Where a prosthetic thumb leaves the palm, dust must be kept out by a soft surround that looks like folds of skin; 500 a year. The thumb swings 90° about a line parallel to the hand, 19 mm to the thumb side of its middle and 25 mm to the palm side, and carries a soft cuff that reaches from 5 to 45 mm above the wrist and must slide in under the surround's inner edge without dragging on a small motor. The surround sits on the palm's curved silicone skin, which doesn't move. Inside it stands a hard guard, fixed to the palm, 11.2 mm in radius about the thumb's line and from 8 to 44.5 mm above the wrist. The cuff slides over the guard, which shuts the opening where the cuff draws away as the thumb opens; the surround must clear it.

A bellows fixed to both palm and thumb would be stretched at every swing and load the motor. This one stays wholly on the palm, and the cuff does the moving.

It is silicone, like the skin under it, so the two bond well. The underside follows the palm's surface with 0.05 mm left for adhesive, and the mould's core has that same shape.

Two folds run almost right round the root, about an axis that stands out of the palm and leans 25° from square toward the thumb side. Over most of the palm side the inner crest stands higher than the outer, which makes room for the cuff below its edge. Crests are rounded to 1 mm at most and get finer where the folds crowd together. The ends lie at different radii, so that the outer fold runs on as a rim along the side of the palm.

The folds are solid down to the palm, because nothing here has to flex far.

The inner edge doesn't yet clear the guard all the way round. Toward the wrist, about 113° from the palm's middle, its foot meets the palm some 8.5 mm above the wrist, and the guard's end lies at the same height, so the two touch. In the row at -108° the edge's radius must grow from 18 to 18.5 mm, which leaves about 0.4 mm there and takes no room from the cuff.

CAD program (build123d, mm):

```python
"""Thumb bellows."""

import math
from bisect import bisect
from functools import cache
from build123d import *

DRAFT = 1.0
THUMB_AXIS = (-19.0, -25.0)
BELLOWS_Y, BELLOWS_LEAN, BELLOWS_CREST, BELLOWS_CREASE, BELLOWS_GAP = 25.0, 25, 1.0, 0.6, 0.05
BELLOWS_ROWS = [(-230, 33, -7.5, 29.5, -7, 27, -9), (-205, 27.7, -4.7, 24.5, -6, 22, -9), (-178, 25, -4.7, 22, -6, 19.5, -9), (-152, 25.2, -5, 22.3, -5.5, 20, -8), (-130, 26, -3.6, 24.3, -0.3, 20, -3),
                (-108, 25.3, -2.3, 23.3, 3.2, 18, -1), (-82, 22.3, -3, 21.7, 3.6, 17.8, -1.5), (-55, 21.5, -4, 20.6, 3.4, 17, -2.5), (-28, 20.4, -5, 18.6, 3.4, 15.2, -3), (0, 20, -5.2, 17.4, 3.2, 13.8, -3),
                (28, 21, -5.2, 19, 1.6, 15.7, -4), (55, 23.2, -5.2, 21.3, -2, 19.2, -5), (80, 24, -3.8, 21.9, -0.9, 20.3, -3.5), (100, 24.7, -3.2, 22.1, -1, 20.3, -4), (122, 27, -6.5, 24, -6, 21.5, -8)]
PALM_ROWS = [(-2, -24.7, 24.7, -24.7, 24.7, 2, 2), (2, -25, 24.8, -24.7, 24.6, 2, 2), (8, -31, 29.5, -24.6, 24.2, 2.3, 2.3), (14, -36.3, 35, -24.5, 24, 2.6, 2.7),
             (23, -39, 38.3, -24.3, 24, 2.9, 3.2), (40, -40.5, 40.5, -23.5, 24, 3.2, 3.3), (62, -41.5, 41.5, -17, 23.7, 3.7, 4), (80, -41.4, 41.5, -14.3, 22.6, 4.4, 4.5),
             (92, -41, 41, -14, 21.4, 5, 4.5), (104, -40, 40, -14, 20, 5, 4.5)]
PALM_MID = 1.0


def turned(point, degrees, about=(0, 0)):
    c, s = math.cos(math.radians(degrees)), math.sin(math.radians(degrees))
    return (about[0] + c * point[0] - s * point[1], about[1] + s * point[0] + c * point[1])


def bearing_of(a, b):
    return math.degrees(math.atan2(b[1] - a[1], b[0] - a[0]))


def belt(*circles):
    """The face inside a belt laid anticlockwise round circles (x, y, r); a negative r is a hollow, 0 a corner."""
    ways = [bearing_of(a, b) - math.degrees(math.acos((a[2] - b[2]) / math.dist(a[:2], b[:2]))) for a, b in zip(circles, circles[1:] + circles[:1])]
    on = lambda c, way: turned((c[2], 0), way, c)
    edges = []
    for k, c in enumerate(circles):
        sweep = (ways[k] - ways[k - 1]) % 360 - 360 * (c[2] < 0)
        if c[2]:
            edges.append(Edge.make_three_point_arc(on(c, ways[k - 1]), on(c, ways[k - 1] + sweep / 2), on(c, ways[k])))
        edges.append(Edge.make_line(on(c, ways[k]), on(circles[(k + 1) % len(circles)], ways[k])))
    return Face(Wire(edges))


def between(rows, at):
    """The row at that place, on curves through the rows that never overshoot them."""
    rates = [[(v - u) / (b[0] - a[0]) for u, v in zip(a, b)] for a, b in zip(rows, rows[1:])]
    slopes = [rates[0], *([2 * p * q / (p + q) if p * q > 0 else 0 for p, q in zip(a, b)] for a, b in zip(rates, rates[1:])), rates[-1]]
    k = min(max(bisect([r[0] for r in rows], at) - 1, 0), len(rows) - 2)
    h = rows[k + 1][0] - rows[k][0]
    t = (at - rows[k][0]) / h
    return [(1 + 2 * t) * (1 - t) ** 2 * a + t * (1 - t) ** 2 * h * p + t * t * (3 - 2 * t) * b + t * t * (t - 1) * h * q for a, b, p, q in zip(rows[k], rows[k + 1], slopes[k], slopes[k + 1])]


def steps(a, b, count):
    return [a + (b - a) * k / count for k in range(count + 1)]


def oval_point(half, high, full, degrees):
    """A point of an oval whose fullness is 2 for an ellipse and more toward a square."""
    c, s = math.cos(math.radians(degrees)), math.sin(math.radians(degrees))
    r = (abs(c) ** full + abs(s) ** full) ** (-1 / full)
    return half * r * c, high * r * s


def palm_row(y, depth):
    """The palm's section at y, that far under the outside."""
    row, before, after = (between(PALM_ROWS, y + d) for d in (0, -1, 1))
    return [row[k] + depth * math.hypot(1, (after[k] - before[k]) / 2) * (1 if k % 2 else -1) for k in range(1, 5)] + row[5:]


def palm_point(y, degrees, depth=0.0):
    """0 degrees is the little finger's edge, 90 the back, -90 the palm."""
    x0, x1, z0, z1, back, palm = palm_row(y, depth)
    upper = math.sin(math.radians(degrees)) >= 0
    x, z = oval_point((x1 - x0) / 2, z1 - PALM_MID if upper else PALM_MID - z0, back if upper else palm, degrees)
    lean = 1 - math.tan(math.radians(2 * DRAFT)) * abs(z) / ((x1 - x0) / 2)
    return Vector((x0 + x1) / 2 + x * lean, y, PALM_MID + z)


@cache
def palm_body(depth, side=0, past=0.0):
    """The palm that far under its outside. side 1 or -1: only its back or palm half, reaching past the parting by so much."""
    sections = []
    for y in steps(-1 - depth / 3, 102 + depth / 3, 34):
        if side:
            points = [palm_point(y, side * a, depth) for a in (0, 6, 14, *range(24, 157, 11), 166, 174, 180)]
            if past:
                points = [points[0] + (0.05, 0, -side * past), *points[1:-1], points[-1] + (-0.05, 0, -side * past)]
            sections.append(Wire([Edge.make_spline(points, parameters=[-past * 2, 6, 14, *range(24, 157, 11), 166, 174, 180 + past * 2]), Edge.make_line(points[-1], points[0])]))
        else:
            sections.append(Wire([Edge.make_spline([palm_point(y, a, depth) for a in range(85, 445, 10)], periodic=True, parameters=list(range(37)))]))
    return Solid.make_loft(sections)


SWING_AXIS = Pos(THUMB_AXIS[0], 0, THUMB_AXIS[1])
BELLOWS_AXIS = SWING_AXIS * Pos(0, BELLOWS_Y, 0) * Rot(0, BELLOWS_LEAN, 0)


@cache
def bellows_body():
    """Two folds round the thumb's root, rooted in the palm. The outer one runs on as a rim along the palm's side."""
    sections = []
    for angle in steps(BELLOWS_ROWS[0][0], BELLOWS_ROWS[-1][0], 30):
        _, *sizes = between(BELLOWS_ROWS, angle)
        outer, inner, edge = sizes[:2], sizes[2:4], sizes[4:]
        share = min(math.dist(outer, inner) / 5, 1)  # the folds get finer where they crowd
        crease = turned((math.dist(outer, inner) / 2, BELLOWS_CREASE * share**2), bearing_of(outer, inner), outer)
        folds = belt((edge[0] - 2, -17, 0), (outer[0] - 3, -17, 0), (*outer, BELLOWS_CREST * share), (*crease, -BELLOWS_CREASE * share), (*inner, BELLOWS_CREST * share), (edge[0] + 0.6, edge[1], 0.6))
        sections.append((Plane((0, 0, 0), x_dir=turned((1, 0), angle), z_dir=turned((0, 1), angle)) * folds).outer_wire().moved(BELLOWS_AXIS))
    return Solid.make_loft(sections)


with BuildPart() as bellows:
    add(bellows_body())
    add(palm_body(-BELLOWS_GAP), mode=Mode.SUBTRACT)

result = bellows.part
```
